Each of a stator's twelve teeth needs an insulating form at both ends, on which its coil is wound in place. One shape should serve all 24 positions, 144,000 a year.

The datum is the end of the 40 mm core. A tooth is 10.5 wide, and its slots run from 39 to 52.5 mm from the axis, lined with 0.2 mm film. The next tooth is 30° round. The coil has 25 turns of wire, 1.35 over the enamel, in eight rows. It is two layers deep near the rotor and four near the yoke. The winding needle needs about 2.5 mm between neighbouring coils. At the rear a ring for the connections rests on these parts and is centred by their outer sides. There is 14 mm of room beyond the core. Expect 115 °C and 230 V.

Eight rows of 1.35 mm wire need 10.8 mm, and that is exactly the space between the two fences: 13 mm overall less two 1.1 mm walls. The rows can't wander.

The wire turns over a saddle 1.8 mm thick with 1.5 mm rounded edges, which spare the enamel. Four nested layers rise 6.7 mm above the core, so fences 8 mm high hold them and give the ring a level seat. The outer fence is 26 mm wide, just short of its neighbour. The inner one is only 17, to let the needle through.

Skirts reach 16 mm into the slots. They straddle 11 mm, the tooth and both films with 0.05 mm a side to spare.

PBT-GF30 V0 is stiff under winding tension and slow to burn. It is moulded and parted at the core's end face, with 0.5° of draft on fences and skirts.

CAD program (build123d, mm):

```python
"""Bobbin half. It straddles one end of a tooth that lies along y: a saddle, two fences, and skirts that lap the slots' liners."""

from build123d import *

TOOTH_W = 10.5
SLOT_IN = 39
SLOT_OUT = 52.5
SLOT_R = 0.5
LINER_T = 0.2
BOBBIN_WALL, BOBBIN_PLAY, SKIRT_L, BOBBIN_DRAFT = 1.1, 2 * LINER_T + 0.1, 16, 0.5
FENCE_H, FENCE_WIDTHS = 8, (17, 26)
SADDLE_W, SADDLE_T = TOOTH_W + BOBBIN_PLAY + 2 * BOBBIN_WALL, 1.8
COIL_BEND = 1.5

length = SLOT_OUT - SLOT_IN - BOBBIN_PLAY
with BuildPart() as bobbin:
    with BuildSketch(mode=Mode.PRIVATE) as fences:
        for side, width in zip((-1, 1), FENCE_WIDTHS):
            with Locations((0, side * (length - BOBBIN_WALL) / 2)):
                Rectangle(width, BOBBIN_WALL)
    extrude(fences.sketch, amount=FENCE_H, taper=BOBBIN_DRAFT)
    with BuildSketch() as skirts:
        add(fences.sketch)
        Rectangle(SADDLE_W, length)
        Rectangle(TOOTH_W + BOBBIN_PLAY, length, mode=Mode.SUBTRACT)
        fillet(skirts.vertices().filter_by(lambda v: abs(v.X) < TOOTH_W / 2 + BOBBIN_PLAY), SLOT_R)
    extrude(amount=-SKIRT_L, taper=BOBBIN_DRAFT)
    with BuildSketch(Plane.XZ) as saddle:
        Rectangle(SADDLE_W, SADDLE_T, align=(Align.CENTER, Align.MIN))
        fillet(saddle.vertices().group_by(Axis.Y)[-1], COIL_BEND)
    extrude(amount=(length - BOBBIN_WALL) / 2, both=True)

result = bobbin.part
```
